The upper half of a prosthetic knee's hinge; 1,000 a year, in wet use. Positions count from the axle's centre. The 18 mm axle runs in two bearings, 24 mm outside and 16 mm long, with 3 mm seals, between cheeks 56.1 mm apart with 1 mm thrust washers. A ring magnet of 32.1 mm bore goes round the hinge. Above, at 20.5 mm, lands a pyramid adapter's 43 mm flange, centred 8 mm forward and cut flat 9 mm behind the axle. Its tongue, 28 × 14 × 8 mm, is centred 18 mm forward and takes two M8 × 30 screws from below, 14 mm apart. A damper's ball eye, 21 mm across and 15 mm wide on a 12 mm rod, turns on a 10 mm pin, 28 mm from the axle and 52° back from upright. It pushes with 12.8 kN and pulls with 5.7 kN, from a lower pivot 26 mm forward and 189 mm below the axle in the straight knee. At 135° of bend the part must rest flat on a vertical pad 13.4 mm forward and 18.5 to 28.5 mm below the axle, with 100 Nm.

The damper's 12.8 kN goes through a small fork, so the head is milled from 7075-T6 and hard anodised.

The eye gets a 15.4 mm slot between two lugs of 7.3 mm. The pin presses on them with 12,800 / (2 × 7.3 × 10) = 88 MPa. Nearer the axle the slot narrows to 13 mm for the rod, and its floor slopes to stay 1.3 mm clear.

Two 32 mm hubs, 54 mm over their ends, leave 4 mm of metal round the bearings, but at their inner ends only 1.9 mm in front, where the pyramid's screws and the recess for their heads pass, and only 1.2 mm behind, at the corners of the slot. Each bearing starts 7.9 mm from the middle, just beyond the slot, so the slot can come close to the axle.

The crank's underside is a flat tangent to the lug. It stands vertical at 135°, so both lugs meet the pad flat. The screws' seat lies 8.5 mm below the axle, which gives them 9 mm of thread in the tongue.

CAD program (FreeCAD, mm):

```python
"""Knee head."""

import math

import FreeCAD as App
import Part
from FreeCAD import Vector

KNEE_RANGE = 135
BOND = 0.1
FLANGE_UNDER = 13
TONGUE = (28, 14, 8)
TONGUE_Y = -10
TONGUE_SCREW = (8, 30)
TONGUE_SCREW_X = 7
TUBE_Y, DOME_Z = -8, 7.5  # y of the flange's axis, and the height from which FLANGE_UNDER counts
CRANK, CRANK_ANGLE = 28, 52  # from upright toward the back
CRANK_AT = (CRANK * math.sin(math.radians(CRANK_ANGLE)), CRANK * math.cos(math.radians(CRANK_ANGLE)))
PIVOT_AT = (-26, -189)  # the damper's line stays behind the axle over the whole range
HEAD_W, HEAD_TOP, HEAD_NOSE, HEAD_RAMP, HEAD_CHIN = 39, DOME_Z + FLANGE_UNDER, -29.5, 12, -26
TONGUE_SEAT = -8.5  # z of the face under the pyramid's screws
FORK_W, FORK_GAP, FORK_ROOT, LUG_R = 30, 15.4, 13.2, 10
ROD_GAP, ROD_ROOT, ROD_ROOM = 13, 10.5, 1.3  # a narrower slot in the fork's root; its floor slopes with the rod
HUB_D, HUB_W, AXLE_WAY = 32, 54, 18.5  # the head's two hubs carry the bearings close to the frame's cheeks
NEEDLE = (24, 16)
AXLE_SEAL = 3
NEEDLE_SEAT = (NEEDLE[0] - 0.03, NEEDLE[1] + AXLE_SEAL + 0.1)  # R6, for a drawn cup in light alloy
PIN_D = 10
FLANK_ANGLE = 270 - CRANK_ANGLE - KNEE_RANGE  # between the crank and the normal of its underside, which looks straight ahead in the fully bent knee
HUB_R = LUG_R + CRANK * math.cos(math.radians(FLANK_ANGLE))
DAMPER_TILT = math.degrees(math.atan2(CRANK_AT[0] - PIVOT_AT[0], CRANK_AT[1] - PIVOT_AT[1]))
ROD_D = 12


def tongue_outline(z, play=0):
    r = (TONGUE[1] + play) / 2
    x = (TONGUE[0] + play) / 2 - r
    y = TONGUE_Y
    return Part.Face(Part.Wire([
        Part.makeLine(Vector(-x, y - r, z), Vector(x, y - r, z)),
        Part.Arc(Vector(x, y - r, z), Vector(x + r, y, z), Vector(x, y + r, z)).toShape(),
        Part.makeLine(Vector(x, y + r, z), Vector(-x, y + r, z)),
        Part.Arc(Vector(-x, y + r, z), Vector(-x - r, y, z), Vector(-x, y - r, z)).toShape(),
    ]))


def toward(angle):
    """Unit vector in the side view, the angle in degrees from +y toward +z."""
    return Vector(0, math.cos(math.radians(angle)), math.sin(math.radians(angle)))


def hub_fillet(centre, to_line, r):
    """Three points of a fillet between a straight line and the hub: on the line, midway, on the hub."""
    to_hub = (centre * -1).normalize()
    return centre + to_line * r, centre + (to_line + to_hub).normalize() * r, centre + to_hub * r


def head_outline():
    """The head seen from the side: seat of the pyramid, nose in front, hub and crank behind."""
    crank = Vector(0, *CRANK_AT)
    under_angle = 90 - CRANK_ANGLE - FLANK_ANGLE
    under = toward(under_angle)
    ramp = Vector(0, HEAD_RAMP, HEAD_TOP)
    back = ramp - crank
    over_angle = math.degrees(math.atan2(back.z, back.y) - math.acos(LUG_R / back.Length))
    lug_top = crank + toward(over_angle) * LUG_R
    lug_mid = crank + toward(90 - CRANK_ANGLE) * LUG_R
    lug_under = crank + under * LUG_R

    r = 5.2
    # Fillet at the foot of the ramp
    rise = over_angle - 90
    setback = r * math.tan(math.radians(rise / 2))
    ramp_start = ramp - Vector(0, setback, 0)
    ramp_mid = ramp_start + Vector(0, 0, r) + toward(rise / 2 - 90) * r
    ramp_end = ramp + toward(rise) * setback

    # Fillets behind and in front of the hub
    reach = HUB_D / 2 + r
    rear_centre = under * (HUB_R + r) + toward(under_angle + 90) * math.sqrt(reach**2 - (HUB_R + r) ** 2)
    rear = hub_fillet(rear_centre, under * -1, r)
    front_centre = Vector(0, -math.sqrt(reach**2 - (TONGUE_SEAT - r) ** 2), TONGUE_SEAT - r)
    front = hub_fillet(front_centre, Vector(0, 0, 1), r)

    # The nose bulges forward with a radius of 70
    chin = Vector(0, HEAD_CHIN, TONGUE_SEAT)
    nose = Vector(0, HEAD_NOSE, HEAD_TOP - 8)
    chord = nose - chin
    sagitta = 70 - math.sqrt(70**2 - (chord.Length / 2) ** 2)
    nose_mid = (chin + nose) * 0.5 + Vector(0, -chord.z, chord.y).normalize() * sagitta

    edges = Part.makePolygon([
        nose,
        Vector(0, HEAD_NOSE, HEAD_TOP - 1),
        Vector(0, HEAD_NOSE + 1, HEAD_TOP),
        ramp_start,
    ]).Edges
    edges += [
        Part.Arc(ramp_start, ramp_mid, ramp_end).toShape(),
        Part.makeLine(ramp_end, lug_top),
        Part.Arc(lug_top, lug_mid, lug_under).toShape(),
        Part.makeLine(lug_under, rear[0]),
        Part.Arc(rear[0], rear[1], rear[2]).toShape(),
        Part.Arc(rear[2], Vector(0, 0, -HUB_D / 2), front[2]).toShape(),
        Part.Arc(front[2], front[1], front[0]).toShape(),
        Part.makeLine(front[0], chin),
        Part.Arc(chin, nose_mid, nose).toShape(),
    ]
    return Part.Face(Part.Wire(edges))


def fork_relief():
    """What is taken off both sides of the fork, behind the hubs."""
    r = 6.2
    centre = Vector(0, HUB_R + r, math.sqrt((HUB_D / 2 + r) ** 2 - (HUB_R + r) ** 2))
    on_line, middle, on_hub = hub_fillet(centre, Vector(0, -1, 0), r)
    low = Vector(0, HUB_R, -math.sqrt((HUB_D / 2) ** 2 - HUB_R**2))
    edges = Part.makePolygon([
        on_line,
        Vector(0, HUB_R, 30),
        Vector(0, HUB_R + 30, 30),
        Vector(0, HUB_R + 30, -30),
        Vector(0, HUB_R, -30),
        low,
    ]).Edges
    edges += [
        Part.Arc(low, Vector(0, HUB_D / 2, 0), on_hub).toShape(),
        Part.Arc(on_hub, middle, on_line).toShape(),
    ]
    return Part.Face(Part.Wire(edges))


def rod_room():
    """The lower part of the fork's slot."""
    width = ROD_D + 2 * ROD_ROOM
    room = Part.makeBox(ROD_GAP, width, 40, Vector(-ROD_GAP / 2, -width / 2, -40))
    room.Placement = App.Placement(Vector(0, *CRANK_AT), App.Rotation(Vector(1, 0, 0), -DAMPER_TILT))
    return room


part = head_outline().translated(Vector(-HEAD_W / 2, 0, 0)).extrude(Vector(HEAD_W, 0, 0))
for side in (1, -1):
    part = part.cut(fork_relief().translated(Vector(side * FORK_W / 2, 0, 0)).extrude(Vector(side * 10, 0, 0)))
part = part.fuse(Part.makeCylinder(HUB_D / 2, HUB_W, Vector(-HUB_W / 2, 0, 0), Vector(1, 0, 0))).removeSplitter()
part = part.cut(Part.makeBox(FORK_GAP, 30, 60, Vector(-FORK_GAP / 2, FORK_ROOT, -30)))
part = part.cut(Part.makeBox(ROD_GAP, 30, 60, Vector(-ROD_GAP / 2, ROD_ROOT, -30)))
part = part.cut(rod_room())
part = part.cut(Part.makeCylinder(AXLE_WAY / 2, HUB_W + 2, Vector(-HUB_W / 2 - 1, 0, 0), Vector(1, 0, 0)))
for side in (1, -1):
    part = part.cut(Part.makeCylinder(
        NEEDLE_SEAT[0] / 2, NEEDLE_SEAT[1], Vector(side * HUB_W / 2, 0, 0), Vector(-side, 0, 0)))
part = part.cut(Part.makeCylinder(PIN_D / 2, HUB_W, Vector(-HUB_W / 2, *CRANK_AT), Vector(1, 0, 0)))
# The pyramid's tongue above, the heads of its screws below
part = part.cut(tongue_outline(HEAD_TOP, BOND).translated(Vector(0, TUBE_Y, 0)).extrude(Vector(0, 0, -TONGUE[2] - 0.3)))
part = part.cut(tongue_outline(TONGUE_SEAT).translated(Vector(0, TUBE_Y, 0)).extrude(Vector(0, 0, -10)))
for x in (-TONGUE_SCREW_X, TONGUE_SCREW_X):
    part = part.cut(Part.makeCylinder(TONGUE_SCREW[0] / 2 + 0.2, 80, Vector(x, TUBE_Y + TONGUE_Y, -40)))

result = part.removeSplitter()
Part.show(result)
```
